One of two uprights that carry a tilting welding table. Datum: the tilting axis; y level, z up, in mm.

- Stands on a floor frame at z = -1,470
- Carries a bearing seat, 381 long and 110 wide, at z = -170, centred on y = 0
- Gearbox at y = z = -653, on the outer face: flange 450, pilot 240, twelve M20 on 400. A 320 mm pinion hood sits opposite
- Stop lug on the inner face, 520 to 600 from the axis, 45° below it toward -y
- Two ribs at y = ±90 on the outer face
- The table sweeps past: stay below y = 200 down to z = -320, and below y = 185 under that
- Cables pass below the gearbox; their clamp sits at y = -380, z = -1,290, with two M6 40 apart
- Loads: 150 kN on the bearing, from weight and drive together, 101 kN at the pinion, 226 kN at the lug
- Either side must take the same piece
- 8 a year

The loads are small for a plate this size: 150 kN on the 380 × 60 mm of top edge under the seat is 7 MPa. Holding the gearbox decides the thickness. I flame-cut the pedestal from 60 mm S235. Both faces are skimmed 2 mm round the gearbox, so the same piece serves left and right, and the M20 threads still have 56 mm.

The outline follows the neighbours. The foot runs from y = -950 to 140, and the front edge passes 11 mm outside the gearbox's faced seat. On the table's side the plate reaches y = 190 only under the bearing seat, then draws back to 140, clear of the sweep.

A rounded opening of 550 × 340 mm lets the cables through, and its sill takes the clamp's screws. The 240 mm bore and the gearbox threads are cut after welding and stress relief, because welding on ribs and hood would pull them out of place. It bends the skimmed face under the gearbox too, so the last 0.5 mm of its 2 mm is left for the same setting, which trues it square to the bore.

The part in build123d (millimetres):

```python
"""Pedestal. Its back is cut away, so that the tilted table clears it until the stops meet. Either face takes the gearbox."""

import math
from collections import namedtuple
from build123d import *

def sin(angle):
    return math.sin(math.radians(angle))


def cos(angle):
    return math.cos(math.radians(angle))


def face(way, level=0):
    """The plane at that coordinate, looking along way ("+X" to "-Z")."""
    axis = "XYZ".index(way[1])
    normal = [(way[0] == "+") * 2 - 1 if k == axis else 0 for k in range(3)]
    return Plane([level * (k == axis) for k in range(3)], x_dir=(0, 1, 0) if axis == 0 else (1, 0, 0), z_dir=normal)


def on(way, level, points=((0, 0),)):
    """Places on a face; each point gives the two other coordinates in the order x, y, z."""
    plane, axis = face(way), "XYZ".index(way[1])
    return [Plane((*p[:axis], level, *p[axis:]), x_dir=plane.x_dir, z_dir=plane.z_dir).location for p in points]


def at(way, level=0, u=0, v=0):
    return on(way, level, [(u, v)])[0]


def circle(pcd, count, start=0, centre=(0, 0)):
    """A bolt circle; count may be a list of angles."""
    angles = [start + k * 360 / count for k in range(count)] if isinstance(count, int) else count
    return [(centre[0] + pcd / 2 * cos(a), centre[1] + pcd / 2 * sin(a)) for a in angles]


def grid(us, vs):
    return [(u, v) for u in us for v in vs]


def row(count, pitch, middle=0):
    return [middle + (k - (count - 1) / 2) * pitch for k in range(count)]


STOCK, SKIM = 3, 2  # on the machined faces of castings, and on those of plate and bar
WELD_STOCK = 5  # on seats that are milled after welding and stress relief
PLATE_BREAK = 0.5
CRADLE_LEAD = 32
Clamp = namedtuple("Clamp", "length centres height")
CLAMP_GROUPS = {12: Clamp(37, 20, 27), 18: Clamp(42, 26, 33), 25: Clamp(50, 33, 36), 32: Clamp(59, 40, 42), 54: Clamp(86, 66, 66)}  # DIN 3015-1, by largest bore
Servo = namedtuple("Servo", "frame pilot pcd screw flange shaft reach key body cap centre", defaults=[None])
SERVO_174 = Servo(174, 114.3, 200, 12, 18, 35, 70, 10, 225, 40)
Gearbox = namedtuple("Gearbox", "frame flange pilot pcd screw bolts body length shaft reach key motor")
GEARBOX_340 = Gearbox(450, 30, 240, 400, 20, 12, 300, 330, 90, 210, 25, SERVO_174)
TILT_Z = 1510
BED_T = 40
PEDESTAL_T = 60
PLUMMER_L = 380
PLUMMER_H = 130
CAP_T = 45 - WELD_STOCK
SILL_Z = -1290
SILL_CLAMP = Pos(0, -380, SILL_Z) * Rot(0, 0, 90)
TILT_MODULE = 6
TILT_TEETH = (28, 280)
TILT_DRIVE_ANGLE = 225
TILT_DRIVE = circle(TILT_MODULE * sum(TILT_TEETH), [TILT_DRIVE_ANGLE])[0]
PITCH = {3: 0.5, 4: 0.7, 5: 0.8, 6: 1, 8: 1.25, 10: 1.5, 12: 1.75, 16: 2, 20: 2.5, 24: 3}
Cut = namedtuple("Cut", "kind places d depth more")


def rounded_path(points, radii, closed):
    """Straights through the points, with an arc at each corner that has a radius."""
    points, stops = [Vector(p) for p in points], []
    for k, (here, radius) in enumerate(zip(points, radii)):
        if not radius:
            stops.append([here])
            continue
        back, ahead = (points[k - 1] - here).normalized(), (points[(k + 1) % len(points)] - here).normalized()
        half = math.acos(back.dot(ahead)) / 2
        middle = here + (back + ahead).normalized() * (radius / math.sin(half) - radius)
        stops.append([here + back * (radius / math.tan(half)), middle, here + ahead * (radius / math.tan(half))])
    edges = []
    for k, stop in enumerate(stops):
        if len(stop) == 3:
            edges.append(Edge.make_three_point_arc(*stop))
        following = stops[(k + 1) % len(stops)][0]
        if (closed or k < len(stops) - 1) and (following - stop[-1]).length > 1e-6:
            edges.append(Edge.make_line(stop[-1], following))
    return Wire(edges)


def outline(way, level, points, inset=0):
    """A face inside the corners (u, v) or (u, v, radius), drawn in by inset all round."""
    flat = [Vector(p[0], p[1]) for p in points]
    sense = math.copysign(1, sum(a.cross(b).Z for a, b in zip(flat, flat[1:] + flat[:1])))
    moved, radii = [], []
    for k, here in enumerate(flat):
        a, b = (here - flat[k - 1]).normalized(), (flat[(k + 1) % len(flat)] - here).normalized()
        spot = here + Vector(-a.Y - b.Y, a.X + b.X) * (sense * inset / (1 + a.dot(b)))
        moved.append((spot.X, spot.Y))
        radii.append(max(points[k][2] - inset * sense * math.copysign(1, a.cross(b).Z), 0.5) if len(points[k]) > 2 else 0)
    return Face(rounded_path([place.position for place in on(way, level, moved)], radii, True))


def oblong(u0, u1, v0, v1, *radius):
    return [(u0, v0, *radius), (u1, v0, *radius), (u1, v1, *radius), (u0, v1, *radius)]


def slab(axis, start, end, points, mode=Mode.ADD):
    """The outline extruded along an axis between two levels."""
    extrude(outline("+" + axis, start, points), amount=end - start, dir=face("+" + axis).z_dir, mode=mode)


def spun(profile, places=(Location(),), mode=Mode.ADD):
    """A profile of (diameter, z) revolved about the z axis of each place."""
    solid = Solid.revolve(Face(Wire.make_polygon([(d / 2, 0, z) for d, z in profile])), 360, Axis.Z)
    add([solid.moved(place) for place in places], mode=mode)


def ring(bore, d, z0, z1):
    return [(bore, z0), (d, z0), (d, z1), (bore, z1)]


def keep_blank(piece):
    if not hasattr(piece, "cuts"):
        piece.blank, piece.cuts = piece.part, []


def noted(piece, *cut):
    """Keeps the blank as it comes to the machine, and the list of what is cut from it."""
    keep_blank(piece)
    piece.cuts.append(Cut(*cut))


def drill(piece, places, d, depth, kind="drill", point=0.18):
    noted(piece, kind, places, d, depth, None)
    spun([(0, 0), (d, 0), (d, -depth), (0, -depth - point * d)], places, Mode.SUBTRACT)


def tap(piece, places, d, depth):
    """A thread at its major diameter, over a core hole that is three pitches deeper."""
    noted(piece, "tap", places, d, depth, None)
    core, floor = d - PITCH[d], -depth - 3 * PITCH[d]
    spun([(0, 0), (d, 0), (d, -depth), (core, -depth), (core, floor), (0, floor - 0.18 * core)], places, Mode.SUBTRACT)


def recess(piece, places, d, depth, opening=0):
    """A round pocket or spot face; opening is the hole that is there already."""
    noted(piece, "recess", places, d, depth, opening)
    spun(ring(0, d, -depth, 0), places, Mode.SUBTRACT)


def ground_bore(piece, place, d, depth):
    """A hole that is ground to size after welding or hardening."""
    noted(piece, "bore", [place], d, depth, None)
    spun(ring(0, d, -depth, 0), [place], Mode.SUBTRACT)


def pocket(piece, places, width, height, radius, depth):
    noted(piece, "pocket", places, 2 * radius, depth, (width, height))
    solid = Solid.extrude(outline("+Z", 0, oblong(-width / 2, width / 2, -height / 2, height / 2, radius)), (0, 0, -depth))
    add([solid.moved(place) for place in places], mode=Mode.SUBTRACT)


def dressed(piece, sides, size, free=lambda edge: True):
    """Breaks the free edges of these faces of a cut piece; gives each face with its edges."""
    keep_blank(piece)
    rims = [(side, side.edges().filter_by(free)) for side in sides]
    chamfer([edge for _, edges in rims for edge in edges], size)
    return {"rims": rims, "break": size}


def both_sides(piece, axis=Axis.Z):
    faces = piece.faces().filter_by(axis).sort_by(axis)
    return faces[0], faces[-1]


def done(piece, **stock):
    """The finished shape, which carries its blank, its cuts and the sizes of its stock."""
    part = piece.part
    part.blank, part.cuts, part.stock = getattr(piece, "blank", None), getattr(piece, "cuts", []), stock
    return part


def holes(places, d, depth):
    spun(ring(0, d, -depth, 0), places, Mode.SUBTRACT)


def clamp_size(bore):
    return next(size for largest, size in CLAMP_GROUPS.items() if bore <= largest)


def clamp_screws(place, bore, height=0):
    return [place * Pos(x, 0, height) for x in row(2, clamp_size(bore).centres)]


def gearbox_seat(piece, place, gearbox):
    """The face for a gearbox's flange; gives the place of the flange."""
    if gearbox.bolts > 4:
        recess(piece, [place], gearbox.frame + 10, SKIM, gearbox.pilot - 2 * STOCK)
    else:
        pocket(piece, [place], gearbox.frame + 6, gearbox.frame + 6, 10, SKIM)
    return place * Pos(0, 0, -SKIM)


def gearbox_bolts(flange, gearbox):
    return [flange * Pos(*p) for p in circle(gearbox.pcd, gearbox.bolts, 45)]


floor, top, rough = BED_T - TILT_Z, -PLUMMER_H - CAP_T, GEARBOX_340.pilot - 2 * STOCK
with BuildPart() as pedestal:
    slab("X", -PEDESTAL_T / 2, PEDESTAL_T / 2, [(-950, floor), (140, floor), (140, top - 150), (PLUMMER_L / 2, top), (-260, top), (-880, -440, 80)])
    holes(on("+X", PEDESTAL_T / 2, [TILT_DRIVE]), rough, PEDESTAL_T)
    slab("X", -PEDESTAL_T, PEDESTAL_T, oblong(-680, -130, SILL_Z, -950, 100), Mode.SUBTRACT)
    edges = dressed(pedestal, both_sides(pedestal, Axis.X), PLATE_BREAK, lambda edge: not edge.is_closed)
    drill(pedestal, on("+X", PEDESTAL_T / 2, [*grid((-820, 20), (-1350, -960)), (20, -400), (-330, -400)]), 6.6, PEDESTAL_T)
    for way, x in zip(("-X", "+X"), row(2, PEDESTAL_T)):
        flange = gearbox_seat(pedestal, at(way, x, *TILT_DRIVE), GEARBOX_340)
    ground_bore(pedestal, flange, GEARBOX_340.pilot, PEDESTAL_T)
    tap(pedestal, gearbox_bolts(flange, GEARBOX_340), GEARBOX_340.screw, PEDESTAL_T + 1)
    tap(pedestal, clamp_screws(SILL_CLAMP, CRADLE_LEAD), 6, 16)

result = done(pedestal, **edges)
```
